An electromagnet throws a steel core up and down, over 20 times a second. We need the bearing that it slides in.

Heights are along the axis from the underside of the striker's flange, up positive. The core is Ø15.9 × 40; its top is at 2.3 at rest and moves 9 mm down. The magnet's steel body has a roof with a Ø18 bore from −12.5 to −8.5, chamfered 0.4 at its upper edge. Below it the coil begins, with a Ø18.5 bore. On the roof sits an aluminium support with a Ø20.2 bore up to 2.4, where it steps in to Ø18.1.

The bearing must not come loose under the shaking, must not carry the magnet's field along the core, and must run without oiling. The coil may reach 100 °C. Yearly need: 20.

Steel would carry the field and let the core stick to one side, and a thin plastic wall would creep out of its press fit at 100 °C. Phosphor bronze is non-magnetic and slides well on steel. It is turned and bored in one chucking, so bore and outside are concentric.

The wall is also a gap in the magnetic circuit, so it stays thin: bore 16, outside 18.04, about 1 mm. The 0.04 mm oversize presses it into the roof.

That press fit is only 3.6 mm long, so I do not trust it alone. A Ø20 collar from −8.5 to 2.3 sits between the roof and the support's step, with 0.1 mm of play, and cannot leave.

The length is 25 mm, down to −22.7. With the core 9 mm down, 16 mm still guide it, one diameter. The core has 0.1 mm of clearance; at the roof the press fit closes the bore by up to 0.04 mm, which leaves 0.06 mm. A 0.3 mm chamfer leads the sleeve into its bore.

The part in OpenSCAD (millimetres):

```openscad
// Core sleeve. Pressed into the body; its collar is shut in between body and support.

$fn = 96;
eps = 0.01;

SUPPORT_L = 8.5;
STRIKER_L = 60.7;
SLEEVE_D = 18;
SLEEVE_BORE = 16;
SLEEVE_L = 25;
SLEEVE_COLLAR = 20;
SLEEVE_CHAMFER = 0.3;
CORE_L = 40;
CORE_RECESS = [8, 10];
CONE = [16, 6, 16];
STYLUS_L = 60;
STYLUS_OUT = 11;
STYLUS_TOP = STYLUS_L - STRIKER_L - CONE[2] - STYLUS_OUT;
CORE_Z0 = STYLUS_TOP - CORE_RECESS[1];
CORE_Z1 = CORE_Z0 + CORE_L;

module rod(d, z0, z1) {
    translate([0, 0, z0])
        cylinder(d = d, h = z1 - z0);
}

module sleeve() {
    difference() {
        union() {
            // press-fit barrel, chamfered at its lower end
            hull() {
                rod(SLEEVE_D + 0.04, CORE_Z1 - SLEEVE_L + SLEEVE_CHAMFER, CORE_Z1);
                rod(SLEEVE_D + 0.04 - 2 * SLEEVE_CHAMFER, CORE_Z1 - SLEEVE_L, CORE_Z1);
            }
            rod(SLEEVE_COLLAR, -SUPPORT_L, CORE_Z1);
        }
        rod(SLEEVE_BORE, CORE_Z1 - SLEEVE_L - eps, CORE_Z1 + eps);
    }
}

sleeve();
```
